A clear plastic flap over a breaker's handles is locked by a quarter turn of this part with a screwdriver. Count depths from the seat of its head, a recess 5.4 mm across and 2.5 mm deep. From there a 3.2 mm hole runs 6 mm through the flap, with an O-ring (3 by 1 mm) round the part at its far end. The fixed cover follows: a slot 3.4 by 7.4 mm through a ledge from 6 to 7.5 mm deep, then a room 6 by 7.4 mm and 5 mm deep with stops for the quarter turn. The part must pass the slot one way, catch behind the ledge the other way, and never fall out of the open flap. 60,000 a year.

To lock, the far end must be wider than the 3.4 mm slot; to be fitted, it must first pass a 3.2 mm hole. So the end gets its final shape only after assembly. The bolt is headed from soft C10C steel as a plain 3 mm shank with a 5 mm head, slotted 0.8 mm wide and nickel plated. It is put through the flap and O-ring, and its last 2.2 mm are then pinched flat.

The pinched bit is 5.6 by 1.3 mm, almost the same area as the round shank, so the length holds if the metal only moves sideways. Plain jaws would also squeeze it out lengthwise and leave the bit too narrow, so the pinching tool must hold the bolt between its head and a stop at the tip. Crosswise it catches 1.1 mm behind the ledge on each side; lengthwise it slips through the slot. It also keeps the bolt in the flap.

The shank is 10 mm long, which puts the bit 0.3 mm behind the ledge, free to turn. The head is 2.3 mm high and stays just inside its recess.

The part in CadQuery (millimetres):

```python
"""Lock bolt. z runs up from the tip of the bit; the seat of the head is at z = 10."""

import cadquery as cq

LOCK_D = 3
LOCK_L = 10
LOCK_HEAD = (5, 2.3)
BIT = (5.6, 1.3, 2.2)

head, height = LOCK_HEAD
top = LOCK_L + height

# round shank and head, above the bit
bolt = (
    cq.Workplane("XZ")
    .polyline([
        (0, BIT[2]), (LOCK_D / 2, BIT[2]), (LOCK_D / 2, LOCK_L), (head / 2, LOCK_L),
        (head / 2, top - 0.7), (head / 2 - 0.4, top - 0.25), (head / 2 - 1.2, top), (0, top),
    ])
    .close()
    .revolve(360, (0, 0, 0), (0, 1, 0))
)

# screwdriver slot
slot = cq.Workplane("XY", origin=(0, 0, top - 1)).rect(head + 1, 0.8).extrude(1)
bolt = bolt.cut(slot)

# its end is pinched flat into a bit, which also keeps it in the flap
bit = cq.Workplane("XY").slot2D(BIT[0], BIT[1], 90).extrude(BIT[2])
bolt = bolt.union(bit)

result = bolt
```
